Status lamps inside a control housing have to be seen from outside. Please design the pane that covers their opening.

The datum is the centre of four M3 threads in the housing's flat top, spaced 16.6 x 33.6 mm and 7.5 mm deep. The opening is 11 x 19 mm. Its centre lies 2.5 mm from the datum toward a connector cap, and 0.5 mm toward the housing's back. A foam ring 2.4 mm wide and 1.5 mm thick lies round it in a rebate 1 mm deep.

The cap is 13 mm from the datum on one side, and a screw notch begins 12.7 mm away on the other. The housing's edges are 22.5 mm to the front and 23 mm to the back. Tools and hoses may knock the pane; there is dust, oil mist and splashing water, at 5 to 45 °C. Quantity: 300 a year.

A clear pane that gets knocked should not shatter, so it is polycarbonate and not acrylic or glass. It is drilled and milled from 6 mm sheet; 300 a year would not repay a mould.

The outline is 25 x 42 mm with R3 corners, which leaves 0.5 mm to the cap and 0.2 mm to the notch. It covers the whole foam ring. The pane squeezes the ring from 1.5 to 1 mm and then rests on the metal, so the screws cannot crush the seal or bow the pane over it.

Four M3 screws sit in countersinks so that nothing stands up to catch a hose. The countersinks are 1.7 mm deep and leave 4.3 mm of material below. A countersunk head wedges outward and can crack polycarbonate, and the play in the 3.4 mm holes does not relieve that. So the screws must be tightened only lightly, by 0.1 Nm beyond the drag of a nylon patch on their threads. The patch keeps them from working loose; liquid thread locker could crack the pane. An M3 x 12 screw reaches 6 mm into the housing.

The model, in build123d:

```python
"""Control window.

The brief's datum, the centre of the four screws, lies at (44, 24, 0). X points away from the connector cap,
Y toward the housing's back and Z out of the housing, whose flat top is z = 0.
"""

import math
from dataclasses import dataclass
from build123d import *

def tan(degrees):
    return math.tan(math.radians(degrees))


@dataclass
class Holes:
    """A pattern of like holes, with their mouths at `at` in a face that looks along `face`."""
    name: str
    face: str
    at: list
    d: float
    depth: float  # of the full diameter
    thread: tuple = ()  # size, pitch, depth
    cbore: tuple = ()  # diameter, depth
    sink: float = 0  # diameter of a 90 degree countersink
    reamed: float = 0  # depth of the reamed part
    flat: bool = False  # flat floor in place of the drill's point
    bored: bool = False  # the counterbore is a fit
    lead: tuple = ()  # length, and angle to the axis, of the taper that leads an O-ring into the counterbore


DRILL_POINT = 140
REAM_STOCK = 0.2
WINDOW_T, WINDOW_Z, WINDOW_R, WINDOW_SCREW_IN = 6, (-45, -3), 3, 4.2
CONTROL_WINDOW = (31.5, 56.5)


def window_screws(span):
    return [(x, z) for x in (span[0] + WINDOW_SCREW_IN, span[1] - WINDOW_SCREW_IN) for z in (WINDOW_Z[0] + WINDOW_SCREW_IN, WINDOW_Z[1] - WINDOW_SCREW_IN)]


def window_holes(span):
    return [Holes("screws", "+Z", [(x, -z, WINDOW_T) for x, z in window_screws(span)], 3.4, WINDOW_T + 0.3, sink=6.8)]


WAYS = {"+X": (1, 0, 0), "-X": (-1, 0, 0), "+Y": (0, 1, 0), "-Y": (0, -1, 0), "+Z": (0, 0, 1), "-Z": (0, 0, -1)}


def section(points):
    """Half of a round piece, as (radius, z) corners."""
    with BuildSketch(Plane.XZ) as half:
        with BuildLine():
            Polyline(*points, close=True)
        make_face()
    return half.sketch


class Drilled(BasePartObject):
    """One hole of a pattern, with its countersink or lead-in, counterbore, thread and drill point."""

    def __init__(self, hole):
        steps = [hole.cbore] if hole.cbore else []
        steps += [(hole.thread[0], hole.thread[2])] if hole.thread else []
        steps += [(hole.d, hole.reamed), (hole.d - REAM_STOCK, hole.depth)] if 0 < hole.reamed < hole.depth else [(hole.d, hole.depth)]
        top, angle = hole.lead or (max(hole.sink - steps[0][0], 0) / 2, 45)
        points = [(0, 0)] + ([(steps[0][0] / 2 + top * tan(angle), 0)] if top else [])
        for d, depth in steps:
            points += [(d / 2, -top), (d / 2, -depth)]
            top = depth
        points.append((0, -top - (0 if hole.flat else d / 2 / tan(DRILL_POINT / 2))))
        with BuildPart() as room:
            revolve(section(points), Axis.Z)
        super().__init__(room.part, mode=Mode.SUBTRACT)


def drill(*patterns):
    for holes in patterns:
        with Locations(*[Plane(p, z_dir=WAYS[holes.face]).location for p in holes.at]):
            Drilled(holes)


def patch(xs, ys, radius=0):
    """A rectangle from xs[0] to xs[1] and ys[0] to ys[1]."""
    with BuildSketch() as sketch:
        with Locations((sum(xs) / 2, sum(ys) / 2)):
            Rectangle(abs(xs[1] - xs[0]), abs(ys[1] - ys[0]))
        if radius:
            fillet(sketch.vertices(), radius)
    return sketch.sketch


def window_outline(span):
    return patch(span, [-z for z in WINDOW_Z], WINDOW_R)


span = CONTROL_WINDOW

with BuildPart() as pane:
    extrude(window_outline(span), amount=WINDOW_T)
    drill(*window_holes(span))

result = pane.part
```
